- Job: carry current, heat and contact force from the fixed contact of a vacuum interrupter to the breaker's terminal.
- Datum: the terminal face, z = 0. A flat bar is bolted here with one M12 bolt reaching up to 20 mm in, tightened to 40 N m at most.
- A sheet end cap is brazed on with its outer face at z = 6. Its hole is 28.2 mm. Vacuum lies beyond it.
- The contact's back face lies at z = 76.5. It has a 12 mm hole, 4 mm deep, closed by a steel support that must seat on the contact through a 0.05 mm braze foil.
- 1250 A continuous, with no cooling except along the part; 3330 N in compression.
- The part goes through two brazing cycles and must not give off gas.
- 50,000 a year.

Current and vacuum together call for oxygen-free copper. A 24 mm shaft gives 452 mm², so 2.8 A/mm², and the 3330 N adds only 7 MPa.

The bolt hole is the risk to the vacuum. I widen the shaft to a 28 mm neck up to z = 26, which fits the cap's hole and leaves 8 mm of copper round the M12 thread. The thread is 20 mm deep and the drill's point ends near 27, where a short cone leads down to 24 mm.

The terminal end is a pad 52 mm across and 6 thick. It spreads the joint on the bar, and its back face seats the cap. Turning 24 mm out of 52 mm bar would waste most of the copper, so the blank is forged and then turned and tapped.

At the contact end an 11.9 mm spigot centres the contact. It is 3.95 mm long, short of the hole by the foil, so it cannot lift the support. The terminal is silvered after brazing.

The model, in FreeCAD:

```python
"""Fixed stem."""

from math import radians, tan

import FreeCAD as App
import Part
from FreeCAD import Vector

BRAZE_GAP = 0.1
EDGE = 0.5  # chamfer of the pad's rim and of the thread's mouth
BODY_H = 178
CAP_T = 1
SHIELD_T = 0.8
HOOD_GAP = 0.7
BELLOWS_H = 69
CUP_H = 15
CUP_FLOOR = 5
SPIGOT_D, RECESS, FOIL_T = 12, 1, 0.05
SUPPORT_UP = CUP_FLOOR - RECESS
SPIGOT_H = SUPPORT_UP - FOIL_T
PLATE_T = 3
PAD_D, PAD_H = 52, 6
STEM_D, NECK_D, NECK_H = 24, 28, 26
FIXED_THREAD = (12, 1.75, 10.2)
THREAD_DEPTH, DRILL_DEPTH, DRILL_POINT = 20, 25, 140
CAP_TOP = PAD_H + BODY_H
BELLOWS_Z = CAP_TOP - CAP_T - BELLOWS_H
MOVING_Z = BELLOWS_Z - SHIELD_T - HOOD_GAP
CONTACT_Z = MOVING_Z - CUP_H - PLATE_T
FIXED_H = CONTACT_Z - PLATE_T - CUP_H


def point_length(drill):
    return drill / 2 / tan(radians(DRILL_POINT / 2))


def tapped_hole(size, pitch, drill):
    """A blind terminal thread, from z = 0 upward."""
    thread = Part.makeCylinder(size / 2, THREAD_DEPTH)
    return thread.multiFuse([
        Part.makeCylinder(drill / 2, DRILL_DEPTH),
        Part.makeCone(size / 2 + EDGE, size / 2, EDGE),
        Part.makeCone(drill / 2, 0, point_length(drill), Vector(0, 0, DRILL_DEPTH)),
    ]).removeSplitter()


taper = (NECK_D - STEM_D) / 2
stem_z = NECK_H + taper
pad = Part.makeCone(PAD_D / 2 - EDGE, PAD_D / 2, EDGE)
stem = pad.multiFuse([
    Part.makeCylinder(PAD_D / 2, PAD_H - EDGE, Vector(0, 0, EDGE)),
    Part.makeCylinder(NECK_D / 2, NECK_H - PAD_H, Vector(0, 0, PAD_H)),
    Part.makeCone(NECK_D / 2, STEM_D / 2, taper, Vector(0, 0, NECK_H)),
    Part.makeCylinder(STEM_D / 2, FIXED_H - stem_z, Vector(0, 0, stem_z)),
    Part.makeCylinder((SPIGOT_D - BRAZE_GAP) / 2, SPIGOT_H, Vector(0, 0, FIXED_H)),
]).removeSplitter()
stem = stem.cut(tapped_hole(*FIXED_THREAD))  # M12 for the breaker's terminal bolt

result = stem.removeSplitter()
Part.show(result)
```
